- Spacer inside a rubber grommet that steadies the head of a shaking compressor capsule.
- Datum: the top of a boss on the capsule, 20 across, with an M8 thread.
- The spacer stands on this boss. An M8 bolt with a flange 17.9 across clamps it from above with about 16 kN.
- Round it sits the grommet: bore 16, 20 high. It needs 1 free at each end, so that the bolt never squeezes the rubber.
- The grommet hangs in a bracket on the cabinet, whose place may differ from the boss by up to 1.5 in any direction. This has to be taken up at assembly.
- Load: 300 N sideways in a 1 g bump. The spacer must not slip.
- Indoor air, warm from the capsule; 1,200 a year.

The bolt needs something solid to clamp, and the rubber must stay free of that clamping. A length of steel tube does both. It is cut from mild steel, tumbled so that its ends don't cut the grommet, and zinc plated.

The outside is 16, to fill the grommet's bore. The length is 22: the grommet's 20 and 1 free at each end.

The bore is 11, far wider than the bolt. That gives (11 − 8)/2 = 1.5 of shift each way, so the sleeve finds its place in the grommet before the bolt is tightened. Even fully to one side, the bolt's flange still covers the bore.

The wall left is 2.5. Under 16 kN it carries 16,000 / (π/4 × (16² − 11²)) = 151 MPa with the bolt in the middle. With the sleeve fully to one side, the bolt pulls 1.5 off its centre. At a section modulus of π/32 × (16⁴ − 11⁴)/16 = 312 mm³ that adds 16,000 × 1.5 / 312 = 77 MPa at the edge nearest the bolt: 228 MPa. The bump, 11 above the boss, adds up to 300 × 11 / 312 = 11 MPa there: 239 MPa in all, just over the mild steel's 235. That edge would yield a little and the bolt lose some of its pull. So the tube must be of S355 instead, whose 355 leaves a third to spare.  Friction holds the sleeve: at a coefficient of 0.15, 16 kN resists 2,400 N, eight times the bump.

CAD program (FreeCAD, mm):

```python
"""Stay sleeve. Its wide bore lets it find the grommet before the bolt is tightened."""

import FreeCAD as App
import Part
from FreeCAD import Vector

# Stay grommet
GROMMET_HIGH = 20
GROMMET_BORE = 16
GROMMET_FLOAT = 1

# Stay sleeve
d = GROMMET_BORE
inner = 11
long = GROMMET_HIGH + 2 * GROMMET_FLOAT

sleeve = Part.makeCylinder(d / 2, long)
bore = Part.makeCylinder(inner / 2, long)

result = sleeve.cut(bore)
Part.show(result)
```
